A marker light for camera tracking stands on a mast near the bow of a model submarine. Design the foot that holds the mast; we make one a year.

The mast is a carbon tube, 16 mm outside, square to the deck. Its lower end stands 8 mm above the deck's surface and the light's centre 375 above it. It is taken out for transport and put back at the same height, turned so that the light's lead runs down its fore side.

The deck is 7 mm plastic, nearly flat here, with two 6.6 mm holes 44 apart, fore and aft of the mast. It can be reached from below only while the bow is off the boat.

The mast may stay on when the model dives. At 2.5 m/s its drag then makes about 5.5 N m at the deck. Fresh water.

The mast must come out without any access from below, so the foot stays on the deck and grips the tube from above. It is a split clamp: a 28 mm boss with a 16.2 mm bore, slit on its aft side, away from the lead, and closed by an M4 screw through two ears. The bore ends 8 above the deck, so the tube finds its height by itself. The slit stops at 14, so the lowest 6 mm of the bore is a closed ring. At 16.0 it would have no play on the tube, which could then stick short of its height. So the bore is 16.2, and since printed bores tend to come out tight, open it to that after printing if need be; the slit has to close by only 0.6 of its 1.5 to grip.

Boss, ears, slit and flange in one piece would take a mill several set-ups. For a single part I print it in PA12, which also flexes enough to clamp without cracking the carbon.

The boss is 42 high and holds 34 of the tube. Bending at its root is 5500/1914 = 2.9 MPa. The flange is 60 × 32 and 12 thick, long in the direction of the drag. Two M6 inserts are melted in from below, 44 apart, and see about 110 N. Their holes are 8, for the usual M6 insert; 7 would be 1 too small. If the insert's maker asks for another size, change them to that before the foot is printed. That leaves 4 of plastic to the flange's ends.

CAD program (FreeCAD, mm):

```python
"""Fore mast foot."""

import FreeCAD as App
import Part
from FreeCAD import Vector

MAST_D = 16
MAST_FOOT_PITCH, MAST_FOOT_H, MAST_STEP, MAST_CLAMP = 44, 42, 8, (18, 34)
CLEAR = {3: 3.4, 4: 4.5, 5: 5.5, 6: 6.6, 8: 9}


def slot(length, width, height):
    r = width / 2
    x = length / 2 - r
    return Part.Face(Part.Wire([
        Part.LineSegment(Vector(-x, -r, 0), Vector(x, -r, 0)).toShape(),
        Part.Arc(Vector(x, -r, 0), Vector(x + r, 0, 0), Vector(x, r, 0)).toShape(),
        Part.LineSegment(Vector(x, r, 0), Vector(-x, r, 0)).toShape(),
        Part.Arc(Vector(-x, r, 0), Vector(-x - r, 0, 0), Vector(-x, -r, 0)).toShape(),
    ])).extrude(Vector(0, 0, height))


def box(size, centre):
    return Part.makeBox(*size, centre - Vector(*size) / 2)


def seat(top, d, depth, lead=0.5):
    """A fitted bore with its lead-in."""
    bore = Part.makeCylinder(d / 2, depth, Vector(0, 0, top - depth))
    return bore.fuse(Part.makeCone(d / 2, d / 2 + lead, lead, Vector(0, 0, top - lead)))


flange, flange_t, boss_d, ear, slit = (60, 32), 12, 28, (18, 16, 16), 1.5
clamp = Vector(MAST_CLAMP[0] - 2, 0, MAST_CLAMP[1])

foot = slot(*flange, flange_t).multiFuse([
    Part.makeCylinder(boss_d / 2, MAST_FOOT_H - 3, Vector(0, 0, 3)),
    box(ear, clamp),
]).removeSplitter()
foot = foot.cut(box((2 * boss_d - 24, slit, 40), clamp))
foot = foot.cut(seat(MAST_FOOT_H, MAST_D + 0.2, MAST_FOOT_H - MAST_STEP))  # play for the closed ring under the slit
foot = foot.cut(Part.makeCylinder(CLEAR[4] / 2, ear[1], Vector(MAST_CLAMP[0], -ear[1] / 2, MAST_CLAMP[1]), Vector(0, 1, 0)))
for x in (MAST_FOOT_PITCH / 2, -MAST_FOOT_PITCH / 2):
    foot = foot.cut(Part.makeCylinder(8 / 2, flange_t, Vector(x, 0, 0)))  # for melted-in M6 inserts

result = foot.removeSplitter()
Part.show(result)
```
